Inside a water-cooled motor spindle, a sleeve carries the stator and takes its heat to the water. We need 300 a year. Distances run from the sleeve's front end.

- Barrel round it: bore 66 mm up to 14 mm, 67 mm from 15.5 to 139.5 mm, 67.8 mm from 141 to 161 mm, with ramps between. The sleeve enters from the rear.
- Water at 3 bar, about 1.8 l/min expected, through 4 mm wide openings in the barrel's bore: in at 18.5 mm, out at 128.5 mm, 60° apart. None may reach the motor or bearings.
- Two M4 set screws in the barrel, at 4 and 143 mm, in line and 15° from the outlet toward the inlet, stop the sleeve turning.
- Stator: 61.95 mm outside, 100 mm long, front face at 23 mm. Its end windings are 58 mm across, and their potting reaches from 2.5 to 143.5 mm.
- Heat about 600 W; peak torque 9.9 Nm.

Some 600 W must cross this wall, so it is thin and the water moves fast. An 11-turn helix, 7.5 mm wide and 1.3 mm deep, has a section of 9.75 mm². At 1.8 l/min the water runs at about 3 m/s (30,000 mm³/s / 9.75). Only 1.2 mm of steel lies under the channel, and 1.0 mm where it crosses the relief at the stator's shoulder.

The sleeve is turned from 316 tube, which does not rust in water, and the helix is milled. Ring channels 8 mm wide lead the water from the barrel's openings to the ends of the helix.

Two O-ring grooves at each end seal it. The front 15.5 mm is 1 mm smaller in diameter, so its O-rings pass the 67 mm bore and the openings untouched.

The bore steps from 60 to 62 mm at 23 mm and so places the stator. Two 4.2 mm seats take the set screws: 9.9 Nm at 32.5 mm is about 150 N on each. They lie outside the seals, so they cannot leak.

The part in CadQuery (millimetres):

```python
"""Cooling sleeve, with its front end at z = 0.

JACKET_Z, STACK_Z, LOCK_STATIONS, INLET_Z and OUTLET_Z count from the spindle's tool face, 65 mm ahead of that end.
"""

import cadquery as cq

EDGE = 0.4  # chamfer on turned edges
SLIP = 0.05  # play of spigots and guides

JACKET_Z = 65
STACK_Z = 88
LOCK_STATIONS = (69, 208)
LOCK_ANGLE = -15
JACKET_D, JACKET_L, CHANNEL_D, CHANNEL_W, CHANNEL_LEAD, HEADER_W = 67, 147, 64.4, 7.5, 10, 8
HELIX_Z = 18.5
HELIX_TURNS = 11
INLET_Z, OUTLET_Z = JACKET_Z + HELIX_Z, JACKET_Z + HELIX_Z + HELIX_TURNS * CHANNEL_LEAD
PILOT_D, PILOT_L = JACKET_D - 1, 15.5  # smaller at the front, so that its seals pass the barrel's water openings
PILOT_SEALS, JACKET_SEALS, LOCK_R, LOCK_SEAT_D = (8.5, 12), (135, 138), 32, 4.2
STATOR_D = 62
STOP_D = STATOR_D - 2
STOP_L = STACK_Z - JACKET_Z

pilot_r, jacket_r = (PILOT_D - SLIP) / 2, (JACKET_D - SLIP) / 2
stop_r, stator_r = STOP_D / 2, STATOR_D / 2

sleeve = (
    cq.Workplane("XZ")
    .polyline([
        (pilot_r - EDGE, 0),
        (pilot_r, EDGE),
        (pilot_r, PILOT_L),
        (jacket_r, PILOT_L),
        (jacket_r, JACKET_L - EDGE),
        (jacket_r - EDGE, JACKET_L),
        (stator_r + EDGE, JACKET_L),
        (stator_r, JACKET_L - EDGE),
        (stator_r, STOP_L),
        (stop_r, STOP_L),
        (stop_r, EDGE),
        (stop_r + EDGE, 0),
    ])
    .close()
    .revolve(360, (0, 0, 0), (0, 1, 0))
)

# seal grooves and headers: diameter, middle, width
grooves = [(PILOT_D - 2.4, z, 2) for z in PILOT_SEALS]
grooves += [(JACKET_D - 2.4, z, 2) for z in JACKET_SEALS]
grooves += [(CHANNEL_D - 0.2, z - JACKET_Z, HEADER_W) for z in (INLET_Z, OUTLET_Z)]
for d, z, width in grooves:
    ring = cq.Workplane("XY", origin=(0, 0, z - width / 2)).circle(JACKET_D).circle(d / 2).extrude(width)
    sleeve = sleeve.cut(ring)

# recess in the bore, behind the stop
sleeve = sleeve.cut(cq.Workplane("XY", origin=(0, 0, STOP_L)).circle((STATOR_D + 0.4) / 2).extrude(2))

# one turn of the helix
channel_depth = JACKET_D - CHANNEL_D
channel = (
    cq.Workplane("XZ")
    .center((CHANNEL_D + channel_depth) / 2, 0)
    .rect(channel_depth, CHANNEL_W)
    .sweep(cq.Wire.makeHelix(CHANNEL_LEAD, CHANNEL_LEAD, CHANNEL_D / 2), isFrenet=True)
) 
for turn in range(HELIX_TURNS):
    sleeve = sleeve.cut(channel.translate((0, 0, HELIX_Z + turn * CHANNEL_LEAD)))

lock_seats = (
    cq.Workplane("YZ", origin=(LOCK_R, 0, 0))
    .pushPoints([(0, z - JACKET_Z) for z in LOCK_STATIONS])
    .circle(LOCK_SEAT_D / 2)
    .extrude(2)
    .rotate((0, 0, 0), (0, 0, 1), LOCK_ANGLE)
)
sleeve = sleeve.cut(lock_seats)

result = sleeve
```
